Beside the belt of a bag sealer runs a tubular rail that filled bags lean against. Both its ends are open and need a closure.

- Rail: stainless 304 tube, 20 mm outside, 3 mm wall, cut square at the ends.
- Plastic bags of up to 5 kg and the operator's hands brush past the ends, so nothing may snag or cut.
- Tea, flour and crumbs must not collect inside the tube or in a gap at the joint.
- The closure stays on for good. It has to sit centred on the tube by itself while it is being fixed.
- The rail is polished as a whole afterwards and wiped daily.
- 1,200 a year.

A closure that keeps flour out for good is best welded on, with the joint polished away. That asks for the tube's own material, stainless 304, and for an outside diameter equal to the tube's 20 mm, so that the polisher finds no step.

The plug is turned from bar in one simple shape. A spigot of 14.8 mm, 5 mm long, enters a true 15 mm bore with 0.1 mm all round; there it drops in by hand and centres the head for welding. Ordinary tube doesn't offer a true bore: the wall may be 10% off, which puts the bore anywhere from 13.4 to 14.6 mm, so a spigot of 13.8 mm, made for the nominal 14 mm, could be 0.4 mm too thick to enter, or sit up to 0.4 mm off centre. The rail's designer is therefore asked to have both ends of the tube bored to 15 mm, 6 mm deep and true to the outside. That cleans up even the widest bore and leaves 2.5 mm of wall. It must be settled before any plugs are made, since a spigot of 14.8 mm enters no tube that is left unbored. The head is 3 mm thick, and its outer edge is rounded to 2 mm so that bags and hands slide over it. The last 1 mm before the joint stays cylindrical and continues the line of the tube.

A 2 mm vent runs through the middle of the plug. Without it the second plug would shut the tube, and the air heated inside could blow through the closing bead and leave a pinhole. One vent to each rail would do, but with one in every plug there is only one part to make, and none can be mixed up. Both are closed with a spot of weld once the rail has cooled, before polishing.

The part in build123d (millimetres):

```python
"""Rail plug."""

from build123d import *

GAP = 0.2  # taken off the bore's diameter: 0.1 all round
RAIL_D = 20
RAIL_BORE = 15  # both ends of the tube must be bored to this, 6 deep
PLUG_H, PLUG_R, PLUG_SPIGOT = 3, 2, 5
PLUG_VENT = 2  # lets the heated air out, and is welded shut once the rail has cooled


def outline(points, plane=Plane.XY):
    """A face through corners (u, v) or (u, v, radius)."""
    with BuildSketch(plane) as face:
        Polygon(*[p[:2] for p in points], align=None)
        for p in points:
            if len(p) > 2:
                fillet(face.vertices().sort_by_distance((p[0], p[1], 0))[0], p[2])
    return face.sketch


def turned(steps):
    """Half the section of a turned piece, through (diameter, z)."""
    return outline([(d / 2, *rest) for d, *rest in steps], Plane.XZ)


spigot = RAIL_BORE - GAP
with BuildPart() as plug:
    revolve(turned([(PLUG_VENT, -PLUG_SPIGOT), (spigot, -PLUG_SPIGOT), (spigot, 0), (RAIL_D, 0), (RAIL_D, PLUG_H, PLUG_R),
                    (PLUG_VENT, PLUG_H)]), Axis.Z)

result = plug.part
```
